Large gear at the foot of a small drone's rotor shaft. Origin on the shaft's axis at the pod's floor, z up, mm.

- Meshes with a nylon pinion at 11.67 centres: 12 teeth, module 0.3, 20°, profile shift +0.4, face z 2.9 to 5.4. Ratio 65:12.
- Shaft: 2.0 steel, chamfered 0.3, its lowest 4 mm knurled; its end must stop at z 1.5.
- Above: a brass bush flange, 5 across, at z 6.0. The rotor's lift, 0.62 N, is to bear on it, once the gear has risen by 0.2.
- Two screws with 2.7 heads, at radius 6.15 and ±108° from the x axis, must be reachable with the gear in place.
- Pod floor below: top at z 1.0, open within radius 5.5.
- Torque 9.7 mN·m at most, 5,400 rpm.
- 200,000 a year.

Sixty-five teeth of module 0.3 give a pitch circle of 19.5 mm. The tooth force is 9.7 / 9.75 = 1.0 N, so a 2 mm face in acetal is ample, and acetal slides well on both the nylon pinion and the brass flange.

The screws must be reached through the web, so it has five windows between radii 4.5 and 7.8, with 2 mm spokes. Two windows centre on ±108°, and their 3.3 mm width passes the 2.7 mm heads. The web is 1.1 mm thick inside a full-width rim.

The hub is 4.5 mm across and tops out at z 5.8, which leaves the 0.2 mm to rise. Its bore is 1.91 mm, pressed on the knurl. A conical floor meets the shaft's chamfer, so the press stops by itself at z 1.5. All teeth and the bore form in one mould half, with the gate on the hub's end, to keep them concentric.

The part in build123d (millimetres):

```python
"""Main gear."""

import math
from build123d import *

UP = 1
DOWN = -1
WALL, DRAFT = 1.0, 0.75
TIGHT, SLIP, LEAD_IN = 0.045, 0.1, 0.3  # on the radius of a pressed and of a loose seat in plastic, and the chamfer that leads into it
POD_SPLIT = 7.5
MODULE = 0.3
GEAR_TEETH = 65
BACKLASH = 0.04
GEAR_Z, GEAR_W, GEAR_HUB_R, GEAR_HUB_Z, GEAR_WINDOWS, GEAR_WINDOW_R = 2.5, 2, 2.25, 0.7, 5, (4.5, 7.8)
SHAFT_R = 1
SHAFT_Z = 1.5
BUSH_FLANGE_T = 0.5
END_PLAY = 0.2


def tan(degrees):
    return math.tan(math.radians(degrees))


def polar(r, degrees):
    return r * math.cos(math.radians(degrees)), r * math.sin(math.radians(degrees))


def peg(r, tip, root, at=(0, 0), draft=DRAFT):
    """A boss or core pin along z: radius r at its tip, widening to its root."""
    h, plane = abs(root - tip), Plane((*at, tip), x_dir=(0.6, 0.8, 0), z_dir=(0, 0, root - tip))
    return Solid.make_cone(r, r + h * tan(draft), h, plane) if draft else Solid.make_cylinder(r, h, plane)


def lead_in(r, z, side, at=(0, 0)):
    """The chamfer of a hole whose mouth, at z, looks up or down."""
    return peg(r - SLIP, z - side * (LEAD_IN + SLIP), z + side * SLIP, at, 45)


def gear_outline(teeth, shift):
    """An involute spur gear of 20 degrees, with a tooth on +x."""
    pitch = MODULE * teeth / 2
    base, tip, root = pitch * math.cos(math.radians(20)), pitch + MODULE * (1 + shift), pitch - MODULE * (1.25 - shift)
    involute = lambda r: math.tan(a := math.acos(min(base / r, 1))) - a
    half = lambda r: math.degrees((MODULE * (math.pi / 2 + 2 * shift * tan(20)) - BACKLASH) / 2 / pitch + involute(pitch) - involute(r))
    radii, edges = (max(base, root), (max(base, root) + tip) / 2, tip), []
    for k in range(teeth):
        middle, after = 360 * k / teeth, 360 * (k + 1) / teeth
        rising, falling = ([polar(r, middle + s * half(r)) for r in radii] for s in (-1, 1))
        feet = polar(root, middle + half(root)), polar(root, after - half(root))
        edges += [Edge.make_three_point_arc(*rising), Edge.make_line(rising[2], falling[2]), Edge.make_three_point_arc(*falling[::-1]), Edge.make_line(*feet)]
        if root < base:
            edges += [Edge.make_line(falling[0], feet[0]), Edge.make_line(feet[1], polar(base, after - half(base)))]
    return Face(Wire(edges))


def shaft_seat(r, end, mouth):
    """A press seat for the shaft's end of radius r: its floor is a cone that the shaft's chamfer stops on."""
    side = UP if mouth > end else DOWN
    cone = end + side * (LEAD_IN - TIGHT)
    return peg(r - LEAD_IN, end, cone, draft=45) + peg(r - TIGHT, cone, mouth + side, draft=0) + lead_in(r - TIGHT, mouth, side)


(inner, outer), top = GEAR_WINDOW_R, POD_SPLIT - WALL - BUSH_FLANGE_T - END_PLAY
with BuildPart() as gear:
    extrude(Pos(0, 0, GEAR_Z) * gear_outline(GEAR_TEETH, 0), GEAR_W, dir=(0, 0, 1))
    add(peg(outer + 0.5, GEAR_Z + 1.1, GEAR_Z + GEAR_W + 1, draft=5), mode=Mode.SUBTRACT)
    add([peg(GEAR_HUB_R, z, GEAR_Z + 0.5) for z in (GEAR_HUB_Z, top)])
    with BuildSketch(Plane.XY.offset(GEAR_Z)):
        Circle(outer)
        Circle(inner, mode=Mode.SUBTRACT)
        with PolarLocations((inner + outer) / 2, GEAR_WINDOWS):
            Rectangle(outer, 2, mode=Mode.SUBTRACT)
    extrude(amount=GEAR_W, mode=Mode.SUBTRACT)
    add([shaft_seat(SHAFT_R, SHAFT_Z, top), peg(SHAFT_R - LEAD_IN - 0.05, 0, GEAR_Z, draft=0)], mode=Mode.SUBTRACT)

result = gear.part
```
